Hand power in a spinning reel passes from the crank axle to a pinion at right angles, which must turn 5.1 to 5.3 times as fast. With the pinion's axis plane as zero along the axle, the axle offers a 7.6 mm knurl from 1.7 to 6.7 mm, between 9.6 mm lands. The brass pinion has 6 teeth of module 0.8 at 45 degrees left-hand, 9.2 mm over the tips; its axis passes 7 mm below the axle's, and its teeth lie 8.8 to 15.6 mm ahead of the axle. The greased gear sees up to 2.5 N m now and then, and 100,000 are made a year.

With 6 pinion teeth, 31 on the gear give 5.17. They lie between radii of 11.8 and 14.2 mm, where the offset pinion passes, and run slanted to match its helix. At 13 mm, 2.5 N m is 192 N on the teeth.

Cutting such teeth one gear at a time would be slow, so the gear is die cast in zinc, straight onto the axle. The knurl carries the torque, and the lands give the die a round edge to shut on.

Halfway along, each tooth widens from about 0.8 mm at its tip to 2.1 at its root, so its flanks let the die draw along the axle. Its outer end runs straight between its corners, which lie at 14.2 mm at the root. With the tip's corners at 14.2 mm too, the middle of that end would lie at 14.14 mm at the wider root but 14.19 at the tip, an undercut of 0.05 mm. The tip's corners therefore lie at 14.1 mm, further in along the same flanks, which puts the middle at 14.09 and gives the end about 1.8 degrees of draft. The pinion's tips reach 4.6 mm and the roots lie at 4.8, which leaves 0.2 mm. The disc thickens from 1.2 mm at the rim to 2.4 near the hub.

CAD program (CadQuery, mm):

```python
"""Face gear."""

from math import cos, radians, sin
import cadquery as cq

FACE_TEETH, FACE_TIP_X, FACE_ROOT_X, FACE_R = 31, 3.3, 4.8, 14.3
FACE_TIP = [(11.8, 2.5, 4.6), (13, 3, 6.5), (14.1, 4.5, 7.7)]  # radius, and the angles of both flanks; ends short of the root, for draft
FACE_ROOT = [(11.8, 0.3, 7.4), (13, 0, 9.3), (14.2, 1.1, 11.5)]
LAND_R = 4.8
KNURL_R = 3.8
KNURL_X = (1.7, 6.7)


def polar(r, angle):
    return (r * cos(radians(angle)), r * sin(radians(angle)))


def tooth_outline(plane, rows):
    """Both flanks as arcs, joined by straight ends."""
    near = [polar(row[0], row[1]) for row in rows]
    far = [polar(row[0], row[2]) for row in rows]
    return (
        plane.moveTo(*near[0])
        .threePointArc(near[1], near[2])
        .lineTo(*far[2])
        .threePointArc(far[1], far[0])
        .close()
    )


FACE_GEAR = [(KNURL_R, KNURL_X[0]), (LAND_R + 0.05, KNURL_X[0]), (LAND_R + 0.15, FACE_ROOT_X), (FACE_R, FACE_ROOT_X), (FACE_R, 6), (10, 7.2), (LAND_R, 7.2), (LAND_R, KNURL_X[1]), (KNURL_R, KNURL_X[1])]


def make_face_gear():
    """Cast on its axle."""
    tip = tooth_outline(cq.Workplane("XY").workplane(offset=FACE_TIP_X), FACE_TIP)
    root = tooth_outline(tip.workplane(offset=FACE_ROOT_X - FACE_TIP_X), FACE_ROOT)
    tooth = root.loft(ruled=True).val()
    teeth = (
        cq.Workplane("XY")
        .polarArray(0, 0, 360, FACE_TEETH)
        .eachpoint(lambda loc: tooth.moved(loc))
    )
    gear = (
        cq.Workplane("XZ")
        .polyline(FACE_GEAR)
        .close()
        .revolve(360, (0, 0, 0), (0, 1, 0))
        .edges("%CIRCLE")
        .filter(lambda e: abs(e.radius() - (LAND_R + 0.15)) < 0.01)
        .fillet(0.3)
    )
    return gear.union(teeth)


result = make_face_gear()
```
